- Lower flange of a small welded hook jib, between its two side plates.
- Datum: the hook's pivot; x toward the crane, z up.
- Side plates: 5 mm thick, 60 mm apart inside, lower edges at z = −47 as far as x = 515, and rising at 31° behind that. The upper flange, 5 mm thick, has its top at z = 25 from x = 190 to 380, and rises behind that.
- A 42 mm cross tube runs out through both side plates at x = 515, z = −10, and a second one at x = 600, z = 40. Both are welded in, and the pins through them hold the jib.
- Stowed, the jib rests on an 8 mm wide edge at x = 275 to 283, z = −47. The hook then lies back between the side plates, its lowest side at z = −42 from x = 132 to 148, and its bend reaches x = 182.
- Hook load: 990 kg.
- Outdoors; 150 a year.

The jib is a cantilever, and this plate closes it to a box. The box is shallowest, 72 mm, from x = 190 to 380, and the moment is largest at the rear of that stretch: 9.7 kN × 0.38 m = 3.7 kN m. With 5 mm walls all round, the section modulus is about 27 cm³, so the stress is some 135 MPa. S355 of 5 mm is enough there.

It is a 429 × 60 mm strip, laser-cut, bent up at its rear and welded in flush with the side plates' lower edges, so the stowed jib rests on a flat face.

The plate starts at x = 135, 55 mm ahead of the upper flange. This lip carries the stowed hook. At the other end it runs on under the first cross tube, to x = 560. To stop at x = 485, 23 mm clear of that tube, would be too soon. The moment there is 9.7 kN × 0.485 m = 4.7 kN m, and behind the plate the side plates, 97 mm deep, would have only the upper flange to help them. That section would have 20.8 cm³ at its lower edges, so they would see some 226 MPa. With a factor of 1.15 for the jerk of lifting it would be 260 MPa, over the 237 MPa that a crane is usually allowed in S355 (yield / 1.5).

To end it at x = 515, where the side plates' edges begin to rise, would not be enough either: the moment peaks there, at 9.7 kN × 0.515 m = 5.0 kN m, and the open section would have 23.9 cm³, which gives 209 MPa, or 240 MPa with the jerk. So from x = 515 the plate is bent up by 31° along those edges, with an outer radius of 36 mm like theirs, and ends at x = 560. The section at x = 485 is then closed and has about 42 cm³, which brings the 226 MPa down to some 112 MPa; at x = 515 it has about 46 cm³, and sees 108 MPa. In the bend itself the middle of the plate can give way, and carries little. With only the 10 mm beside each side plate counted, the section there has about 31 cm³, and sees some 160 MPa, or 184 MPa with the jerk. At the plate's end, 40 mm from the second pin, the moment is down to 9.7 kN × 515 / 85 × 0.04 m = 2.35 kN m. The open section has 19.4 cm³ there, so it sees 121 MPa, or 139 MPa with the jerk. The plate passes 11 mm under the cross tube, which is welded from outside the side plates and needs no room here.

With the crane's boom raised, the bend is the lowest place inside the jib, and would hold rain. A 10 mm hole in its middle, where the plate carries little, drains it.

The model, in build123d:

```python
"""Jib belly. x = 0 lies 1330 mm behind the hook's pivot, toward the crane; z = 0 is the plate's underside, 47 mm below the pivot."""

import math
from build123d import *

JIB_PIVOTS = ((-730, 520), (-815, 470))
JIB_Y = 30
JIB_T = 5
JIB_LIP_X = -1195
JIB_END_X = -770
JIB_BEND, JIB_RISE = 36, 31  # the underside's radius and slope from the lower cross tube on, as on the side plates
DRAIN_X, DRAIN_D = -806, 10  # in the middle of the bend


def closed_face(bits):
    """A face from corners in order; each is a point, a bevel's two ends, or an arc's three points."""
    edges = []
    for bit, following in zip(bits, bits[1:] + bits[:1]):
        if len(bit) > 1:
            edges.append(Edge.make_three_point_arc(*bit) if len(bit) == 3 else Edge.make_line(*bit))
        if (bit[-1] - following[0]).length > 1e-5:
            edges.append(Edge.make_line(bit[-1], following[0]))
    return Face(Wire(edges))


def cornered(points, radii):
    bits = []
    for k, (corner, r) in enumerate(zip(points, radii)):
        u, v = (points[k - 1] - corner).normalized(), (points[(k + 1) % len(points)] - corner).normalized()
        half = math.radians(u.get_angle(v)) / 2
        back = r / math.tan(half) if r > 0 else -r
        crown = [corner + (u + v).normalized() * (r / math.sin(half) - r)] if r > 0 else []
        bits.append([corner + u * back, *crown, corner + v * back] if r else [corner])
    return closed_face(bits)


def outline(points):
    """A polygon. A point's third number rounds that corner, or bevels it if it is negative."""
    return cornered([Vector(*p[:2]) for p in points], [p[2] if len(p) > 2 else 0 for p in points])


def bent_line(up):
    """The plate's side view at that height over its underside: lip, bend and rear end."""
    rise, r = math.radians(JIB_RISE), JIB_BEND - up
    corner, end = JIB_PIVOTS[1][0] + r * math.tan(rise / 2), JIB_END_X - up * math.sin(rise)
    return [(JIB_LIP_X, up), (corner, up, r), (end, up + (end - corner) * math.tan(rise))]


with BuildPart() as plate:
    with BuildSketch(Plane.XZ):
        add(outline(bent_line(0) + bent_line(JIB_T)[::-1]))
    extrude(amount=JIB_Y, both=True)
    with BuildSketch():
        with Locations((DRAIN_X, 0)):
            Circle(DRAIN_D / 2)
    extrude(amount=2 * JIB_T, mode=Mode.SUBTRACT)

result = plate.part
```
